One side of a robot's wrist turns in a 6808 ball bearing (40 × 52 × 7 mm), and this piece, 400 a year, holds that bearing in the fork's cheek. Taking the cheek's outer seat as datum, the cheek offers a Ø72 bore 7 mm deep below it, a Ø94 recess above it and eight M4 threads on Ø82; a belt runs 18 mm above. A 45 × 55 × 4 mm lip seal must sit on the wrist's side of the bearing to keep splinters out, a shoulder on the wrist's journal stops the bearing 1 mm above the datum, the bearing's outer ring needs 0.3 mm of axial freedom, and the radial load peaks at about 1.7 kN.

Bearing, seal and spigot must share one axis, which makes this a turned ring. 6061-T6 is enough: on the Ø72 × 7 spigot, 1.7 kN is only 1,700 / (72 × 7) = 3.4 MPa.

The spigot centres the ring in the cheek, and a Ø93 flange 9 mm thick takes the eight M4 screws. With their 4 mm heads they end 13 mm above the seat, clear of the belt.

Inside, a Ø48 shoulder parts the two seats. The seal is pressed into Ø55 from the wrist's side. The bearing slides into a 52.012 mm seat from outside, 8.3 mm deep. Its ring stands 0.3 mm clear of the shoulder and is free outward, so the wrist's other bearing alone fixes its place along the axis. The ring is turned in two chuckings, then drilled.

The part in build123d (millimetres):

```python
"""Support ring."""

import math
from functools import cache
from typing import NamedTuple
from build123d import *

CLEARANCE = {3: 3.4, 4: 4.5, 5: 5.5, 6: 6.6, 8: 9, 10: 11, 12: 13.5, 16: 18, 20: 22}
COUNTERBORE = {4: 8, 5: 9.5, 6: 11, 8: 15, 10: 18, 12: 20, 16: 40}
LEAD = 0.5  # lead-in chamfer of seats, spigots and shaft ends
SLIP = 0.04  # a spigot is so much under its seat
SEAT_PLAY = 0.012
FLOAT = 0.3  # axial room of a bearing's outer ring
X, Y, Z = Vector(1, 0, 0), Vector(0, 1, 0), Vector(0, 0, 1)


class Holes(NamedTuple):
    """Like holes that go down from a face. A counterbore stands on that face, sink high."""
    face: Plane
    spots: list
    d: float
    depth: float
    kind: str = "drilled"
    through: bool = True
    screw: int = 0
    sink: float = 0
    pitch: float = 0
    passage: float = 0  # how deep the drill of a port goes


class Turned(NamedTuple):
    """A round piece along Z: (diameter, z) points of its outside and of its bore."""
    outside: list
    inside: list = []
    mouths: tuple = ()  # radii of the bore's first and last stretch, if these are arcs


def face(way, at, x=0, y=0, z=0):
    """The plane that looks along an axis and crosses it at that coordinate."""
    origin = Vector(x, y, z) + Vector(*(abs(v) for v in way)) * at
    return Plane(origin, x_dir=Y if way.X else X, z_dir=way)


def polar(radius, angle):
    return radius * math.cos(math.radians(angle)), radius * math.sin(math.radians(angle))


def circle(d, count, first=None):
    """Evenly spaced spots, the first half a pitch off the X axis."""
    return [polar(d / 2, (180 / count if first is None else first) + 360 * k / count) for k in range(count)]


def clear(plane, spots, screw, depth, sink=0):
    return Holes(plane, spots, CLEARANCE[screw], depth, screw=screw, sink=sink)


def steps(start, *lands):
    """Points of a stepped profile: each land is (diameter, the z where it ends)."""
    begins = [start, *(end for _, end in lands)]
    return [point for (d, end), begin in zip(lands, begins) for point in ((d, begin), (d, end))]


BEARINGS = {"688": (8, 16, 5), "6803": (17, 26, 5), "6808": (40, 52, 7), "6809": (45, 58, 7), "6810": (50, 65, 7), "6814": (70, 90, 10)}
CORD_GROOVE = (1.5, 2.7)
WAVE_OUTER = 93
WAVE_SPIGOT = 72
WAVE_CASE_CIRCLE = 82
WAVE_CASE_BOLTS = circle(WAVE_CASE_CIRCLE, 8)


def bearing_bore(size):
    return BEARINGS[size][1] + SEAT_PLAY


SUPPORT_RING = Turned(steps(-7, (WAVE_SPIGOT - SLIP, 0), (WAVE_OUTER, 9)), steps(-7, (55, -2), (48, 1 - FLOAT), (bearing_bore("6808"), 9)))
SUPPORT_HOLES = clear(face(Z, 9), WAVE_CASE_BOLTS, 4, 9)


def even(rows, count):
    """Rows at even steps, on curves that pass through the given ones and never overshoot them."""
    spans = [math.hypot(b[0] - a[0], max(abs(v - u) for u, v in zip(a[1:], b[1:]))) for a, b in zip(rows, rows[1:])]
    rates = [[(v - u) / h for u, v in zip(a, b)] for a, b, h in zip(rows, rows[1:], spans)]
    slopes = [rates[0], *([2 * p * q / (p + q) if p * q > 0 else 0 for p, q in zip(a, b)] for a, b in zip(rates, rates[1:])), rates[-1]]
    out = []
    for i in range(count):
        s, k = i * sum(spans) / (count - 1), 0
        while k < len(spans) - 1 and s > spans[k]:
            s, k = s - spans[k], k + 1
        t, h = s / spans[k], spans[k]
        out.append([(1 + 2 * t) * (1 - t) ** 2 * a + t * (1 - t) ** 2 * h * p + t * t * (3 - 2 * t) * b + t * t * (t - 1) * h * q for a, b, p, q in zip(rows[k], rows[k + 1], slopes[k], slopes[k + 1])])
    return out


def rounded(corners, radius, plane=Plane.XY):
    """The sketch that lies within radius of a point, a line or a convex polygon."""
    with BuildSketch(plane) as sketch:
        if len(corners) == 1:
            with Locations(*corners):
                Circle(radius)
        elif len(corners) == 2:
            SlotCenterPoint((Vector(corners[0]) + Vector(corners[1])) / 2, corners[0], 2 * radius)
        else:
            Polygon(*corners, align=None)
            offset(amount=radius)
    return sketch.sketch


def broken(points, side):
    """A profile with a lead-in on each outer corner but those of a ring's groove; side is 1 outside and -1 in a bore."""
    closed = [(points[0][0] - side * 9, points[0][1]), *points, (points[-1][0] - side * 9, points[-1][1])]
    grooved = {z for a, b, c, d in zip(points, points[1:], points[2:], points[3:]) if side > 0 and a[0] == d[0] > b[0] and c[1] - b[1] <= CORD_GROOVE[1] for z in (b[1], c[1])}
    out = []
    for before, (d, z), after in zip(closed, closed[1:], closed[2:]):
        if z in grooved:
            out.append((d, z))
        elif d and before[1] == z and side * (d - before[0]) > 3 * LEAD:
            out += [(d - side * 2 * LEAD, z), (d, z + LEAD)]
        elif d and after[1] == z and side * (d - after[0]) > 3 * LEAD:
            out += [(d, z - LEAD), (d - side * 2 * LEAD, z)]
        else:
            out.append((d, z))
    return out


def spin(outside, inside=(), at=Plane.XY, smooth=False, mode=Mode.ADD, arc=360):
    """Revolves (diameter, z) points about the Z of a plane."""
    outer = [(d / 2, z) for d, z in outside]
    inner = [(d / 2, z) for d, z in inside] or [(0, outer[0][1]), (0, outer[-1][1])]
    with BuildSketch(Plane(at.origin, x_dir=at.x_dir, z_dir=-at.y_dir)) as half:
        with BuildLine():
            Spline(*map(tuple, even(outer, 14))) if smooth else Polyline(*outer)
            Polyline(outer[-1], *inner[::-1], outer[0])
        make_face()
    revolve(half.sketch, Axis(at.origin, at.z_dir), arc, mode=mode)


def turn(shape):
    spin(broken(shape.outside, 1), shape.inside and broken(shape.inside, -1))


def drilled_depth(holes):
    """How deep the drill's full diameter goes in a blind hole."""
    return holes.passage or holes.depth + (2 * holes.pitch or 1)


@cache
def hole_tool(*sizes):
    d, depth, kind, through, screw, sink, pitch, _ = sizes
    profile = steps(-depth - through * 0.01, (d, 0))
    if not through:
        core, end = d - (pitch or 0.2 * (kind == "reamed")), drilled_depth(Holes(None, None, *sizes))
        profile = [(0.2, -end - 0.3 * core), *steps(-end, (core, -depth)), *profile[core == d:]]
    elif kind == "tapped":
        profile = steps(-depth - 1, (d, 0))
    with BuildPart() as tool:
        spin(profile + (steps(0, (COUNTERBORE[screw], sink)) if sink else []))
    return tool.solid()


def machine(*features):
    """Cuts seats, pockets and holes out of the part that is being built."""
    for feature in features:
        if isinstance(feature, Holes):
            add([hole_tool(*feature[2:]).moved(feature.face.location * Pos(*spot)) for spot in feature.spots], mode=Mode.SUBTRACT)
        elif feature.lead:
            d, depth, lead = 2 * feature.radius, feature.depth, feature.lead
            spin([(d, 0), (d, depth - lead), (d + 2 * lead, depth)], at=feature.floor, mode=Mode.SUBTRACT)
        else:
            extrude(rounded(feature.corners, feature.radius, feature.floor), feature.depth, dir=feature.floor.z_dir, mode=Mode.SUBTRACT)


def turned_piece(shape, *features):
    with BuildPart() as piece:
        turn(shape)
        machine(*features)
    return piece.part


result = turned_piece(SUPPORT_RING, SUPPORT_HOLES)
```
